The chamber holds the dust bag of a mains-powered emptying dock, under suction of up to 20 kPa. Datum: the dock's front foot, middle; y back, z up, in mm.

- Bag: x −64 to 158, y 27 to 157, 120.5 high, top at z 293.5. Air must leave it all round.
- Inlet elbow: 36 outside, through the left wall at y 95, z 262, with an upright 3 mm key above.
- Turbine below: axis (85, 113). Its rubber ring seals on the underside, z 158, from radius 25. A 3 mm foam filter, 71.4 across, covers its intake.
- Housing top: z 298, opening x −73.4 to 165.4, y 20.6 to 163.4. Pilots at x −84 and 176, y 55 and 130; and at y 176, x −24.9, 11.7, 48.3, 84.9.
- Base posts: (136, 42), (−55, 146), (8, 146), top at z 146.
- Lid: two 3 mm hinge pins at y 193, z 301.2, each knurled to 3.14 over its outer 5.5; five knuckles 18 wide, 36.6 apart, middle x 30. Its ribs stand in the chamber's mouth down to z 294, 0.6 inside the walls, and prop the rim. A foam seal lies under it on the flange, z 300, from 1 to 5 outside the room.
- 60,000 a year.

Suction sets the walls, and the mains motor below sets the material: ABS V0, injection moulded.

The room is 232 × 136 mm with 12 mm corners, and walls and floor are 3 mm. With its edges held, the top one by the lid's ribs, the long wall sees about 0.5 × 0.02 × 137² / 3² = 21 MPa. The floor is cut by the intake and must be tested.

A bag lying flat on the floor would choke, so ribs and pegs hold it 12 mm up, and upright ribs, 1.5 mm proud and 30 mm apart, hold it off all four walls. On bare end walls the bag could lie flat and lose about a fifth of its surface, though air must leave it all round. The left wall's third rib ends just below the inlet, to stay clear of it. The intake has a radius of 23.5 mm, inside the turbine's seal. Six spokes carry the filter 2.5 mm above the floor.

The chamber hangs by a 2 mm flange. Six hinge lugs stand between and beside the lid's knuckles, with four screws close by to take the open lid's pull. Blades from both mould halves form the hinge bore, which avoids a long thin core. Only the outer 6 mm of each end lug, closed all round to grip its pin, needs a short side core. Three bosses reach down to the base posts.

CAD program (build123d, mm):

```python
"""Bag chamber."""

import math
from build123d import *

DRAFT = 0.6
SHELL_WALL = 3
PILOT = {2.2: 1.75, 2.9: 2.3}  # cored holes for tapping screws
CLEAR = {2.2: 2.5, 2.9: 3.3}
BOSS = {2.2: 2.3, 2.9: 3.1}
SIDES = (1, -1)
DOCK_H = 305
DOCK_SEAM = 146
DOCK_TOP = 298
CHAMBER, CHAMBER_Z, INLET_Z, BAG_TOP = (-70, 162, 24, 160), 158, 262, 293.5
BAG_RIBS, MOTOR_FILTER_Z, MOTOR_FILTER_T, INTAKE_R = 12, 2.5, 3, 23.5  # over the chamber's floor
RISER = (-105, 95)
TURBINE = (85, 113)
DOCK_POSTS = [(136, 42), (-55, 146), (8, 146)]
FLANGE_SCREWS = [(x, y) for x in (CHAMBER[0] - 14, CHAMBER[1] + 14) for y in (55, 130)]
HINGE = (193, 301.2)
HINGE_MIDDLE = 30
KNUCKLE = 18
HINGE_BORE = 3.1


def polar(r, angle, at=(0, 0)):
    return at[0] + r * math.cos(math.radians(angle)), at[1] + r * math.sin(math.radians(angle))


def shifted(points, by):
    return [(x + by[0], y + by[1]) for x, y in points]


def lean(height):
    """How far a drafted face moves over that height."""
    return height * math.tan(math.radians(DRAFT))


def disc(r, *places):
    with BuildSketch() as sketch:
        with Locations(*(places or [(0, 0)])):
            Circle(r)
    return sketch.sketch


def plate(size, at=(0, 0), r=0, angle=0):
    """A rectangle about its middle, with round corners; a slot if the radius is half its width."""
    with BuildSketch() as sketch:
        with Locations(at):
            if 2 * r >= min(size):
                SlotOverall(max(size), min(size), rotation=angle + 90 * (size[1] > size[0]))
            elif r:
                RectangleRounded(*size, r, rotation=angle)
            else:
                Rectangle(*size, rotation=angle)
    return sketch.sketch


def rect(x0, x1, y0, y1, r=0, grow=0):
    return plate((abs(x1 - x0) + 2 * grow, abs(y1 - y0) + 2 * grow), ((x0 + x1) / 2, (y0 + y1) / 2), r)


def poly(*corners):
    """A polygon; a third number rounds that corner."""
    points = [c[:2] for c in corners]
    turn = sum(a[0] * b[1] - a[1] * b[0] for a, b in zip(points, points[1:] + points[:1]))
    with BuildSketch() as sketch:
        Polygon(*(points if turn > 0 else points[::-1]), align=None)
        for x, y, r in (c for c in corners if len(c) > 2):
            fillet(sketch.vertices().sort_by_distance((x, y, 0))[0], r)
    return sketch.sketch


def belt_line(*circles):
    """The outline that a band takes round circles (centre, radius), given anticlockwise."""
    runs = []
    for (a, ra), (b, rb) in zip(circles, circles[1:] + circles[:1]):
        out = math.degrees(math.atan2(b[1] - a[1], b[0] - a[0]) - math.acos((ra - rb) / math.dist(a, b)))
        runs.append((polar(ra, out, a), polar(rb, out, b), out))
    with BuildSketch() as sketch:
        with BuildLine():
            for (centre, r), before, run in zip(circles, runs[-1:] + runs[:-1], runs):
                ThreePointArc(before[1], polar(r, before[2] + (run[2] - before[2]) % 360 / 2, centre), run[0])
                Line(run[0], run[1])
        make_face()
    return sketch.sketch


def prism(sketch, start, end, draft=DRAFT, axis="z"):
    """The sketch drawn out along an axis; it narrows from start to end by the draft. Walls up to 3 high go without the usual draft."""
    plane, way = {"z": (Plane.XY, 1), "x": (Plane.YZ, 1), "y": (Plane.XZ, -1)}[axis]
    base, along, solids = plane.offset(way * start), plane.z_dir * (way * (end - start)), []
    for face in sketch.faces():
        solid = Solid.extrude(base * face, along)
        if draft and (along.length > 3.001 or abs(draft) != DRAFT):
            walls = [f for f in solid.faces() if abs(f.normal_at().dot(plane.z_dir)) < 0.5]
            solid = solid.draft(walls, Plane(base.origin, z_dir=along), draft)
        solids.append(solid)
    return solids[0] if len(solids) == 1 else Part(solids)


def turned(*profile, at=(0, 0)):
    """A profile of (radius, z) turned about the upright through a point."""
    return Pos(*at) * Solid.revolve(Plane.XZ * poly(*profile).face(), 360, Axis.Z)


def pad(*args, **words):
    add(prism(*args, **words))


def pocket(*args, **words):
    add(prism(*args, **words), mode=Mode.SUBTRACT)


def cut(*solids):
    add(list(solids), mode=Mode.SUBTRACT)


def bosses(places, root, tip, screw=2.9, deep=None):
    """Screw bosses that rise from a wall to their tip, cored from the tip, with a lead-in."""
    way, r = math.copysign(1, root - tip), PILOT[screw] / 2
    deep = deep or abs(root - tip)
    pad(disc(BOSS[screw], *places), tip, root + way * 0.5, -DRAFT)
    cut(*[turned((0, tip), (r + 0.3, tip), (r, tip + way * 0.4), (r - max(0.1, lean(deep)), tip + way * deep), (0, tip + way * deep), at=p) for p in places])


CHAMBER_FLOOR = CHAMBER_Z + SHELL_WALL


def chamber_outline(grow=0):
    return rect(*CHAMBER, 12 + grow, grow)


KNUCKLE_PITCH = KNUCKLE + 0.3
CHAMBER_LUGS, LID_KNUCKLES = ([HINGE_MIDDLE + k * KNUCKLE_PITCH for k in range(-n, n + 1, 2)] for n in (5, 4))
HINGE_SCREWS = [(x, CHAMBER[3] + 16) for x in CHAMBER_LUGS[1:-1]]  # they lead the open lid's pull into the housing
PIN_SEATS = [CHAMBER_LUGS[0] - KNUCKLE / 6, CHAMBER_LUGS[-1] + KNUCKLE / 6]  # beyond these the end lugs are closed all round, and grip the pins


def hinge_holes(x0, x1, d):
    return prism(disc(d / 2, HINGE), x0, x1, 0, "x")


def hinge_blades(knuckles, d, up):
    """The hinge's long bore needs no long core: blades form it, in each knuckle one from above between two from below."""
    third = KNUCKLE / 6
    spans = [(x - third, x + third) for x in knuckles] if up else [(x + s * third, x + s * (3 * third + 0.15)) for x in knuckles for s in SIDES]
    spans = [span for span in spans if PIN_SEATS[0] < sum(span) / 2 < PIN_SEATS[1]]
    return [hinge_holes(a, b, d) + prism(rect(a, b, HINGE[0] - d / 2, HINGE[0] + d / 2), HINGE[1], HINGE[1] + (4 if up else -4), -DRAFT) for a, b in spans]


def inlet_hole(reach=CHAMBER[0] - 5):
    return prism(disc(18.1, (RISER[1], INLET_Z)) + rect(RISER[1] - 1.6, RISER[1] + 1.6, INLET_Z, INLET_Z + 20), CHAMBER[0] + 2, reach, 0, "x")


FILTER_POSTS = [polar(17, 120 * k) for k in range(3)]

top, floor, (y, z), half = DOCK_TOP + 2, CHAMBER_FLOOR, HINGE, KNUCKLE / 2
with BuildPart() as chamber:
    pad(chamber_outline(SHELL_WALL), DOCK_TOP, CHAMBER_Z)
    pad(Sketch() + [chamber_outline(10), *[belt_line((at, 5), ((at[0] - math.copysign(8, at[0]), at[1]), 8)) for at in FLANGE_SCREWS]], DOCK_TOP, top)
    lug = poly((y - 3.4, DOCK_TOP), (y + 3.4, DOCK_TOP), (y + 3.3, z + 3.3, 3), (y - 3.3, z + 3.3, 3))
    for x in CHAMBER_LUGS:
        pad(rect(x - half + 0.1, x + half - 0.1, CHAMBER[3] + 5.3, y), DOCK_TOP, z + 0.1)  # as high as the pin, so that it takes the lid's pull straight
        add(prism(lug, x - half - 1, x + half + 1, 0, "x") & prism(rect(x - half, x + half, 180, 210), DOCK_TOP, DOCK_H))
    cut(*[blade for up in (True, False) for blade in hinge_blades(CHAMBER_LUGS, HINGE_BORE, up)], *[hinge_holes(x, x - s * KNUCKLE, HINGE_BORE) for x, s in zip(PIN_SEATS, SIDES)])
    pocket(chamber_outline(), top, floor)
    pocket(disc(3.1, *HINGE_SCREWS), top, z + 0.1)
    pocket(disc(CLEAR[2.9] / 2, *FLANGE_SCREWS, *HINGE_SCREWS), DOCK_TOP, top)
    # the motor filter lies on spokes over the intake
    spokes = lambda wide: Sketch() + [plate((71, wide), TURBINE, 0, 60 * k) for k in range(3)]
    pocket(disc(INTAKE_R, TURBINE) - disc(5, TURBINE) - spokes(3.4), CHAMBER_Z, floor)
    pad(spokes(1.4), floor, floor + MOTOR_FILTER_Z)
    pad(disc(36.8, TURBINE) - disc(35.2, TURBINE), floor, floor + MOTOR_FILTER_Z + MOTOR_FILTER_T)
    # ribs and pegs keep the bag off the filter, floor and all four walls, so that it breathes there
    ribs = [plate((26, 1.7), at) for at in ((x, y) for x in range(-46, 150, 38) for y in range(40, 150, 26)) if math.dist(at, TURBINE) > 51]
    pad(disc(1.5, *shifted(FILTER_POSTS, TURBINE)) + disc(1.5, *[polar(36, 15 + 30 * k, TURBINE) for k in range(12)]) + ribs, floor, floor + BAG_RIBS)
    wall_ribs = Sketch() + [plate((1.2, 3.4), (x, y)) for x in range(-44, 150, 30) for y in (CHAMBER[2] + 0.1, CHAMBER[3] - 0.1)]
    end_ribs = [plate((3.4, 1.2), (x, y)) for x in (CHAMBER[0] + 0.1, CHAMBER[1] - 0.1) for y in range(40, 150, 30) if x > 0 or abs(y - RISER[1]) > 20]
    low_rib, room = plate((3.4, 1.2), (CHAMBER[0] + 0.5, 100)), prism(chamber_outline(1), DOCK_TOP, CHAMBER_Z)
    add(prism(wall_ribs + end_ribs, BAG_TOP - 10, floor, -0.5) & room)
    add(prism(low_rib, INLET_Z - 20, floor, -0.5) & room)  # the left wall's third rib ends below the inlet
    bosses(DOCK_POSTS, CHAMBER_Z, DOCK_SEAM, deep=12.4)
    cut(inlet_hole())

result = chamber.part
```
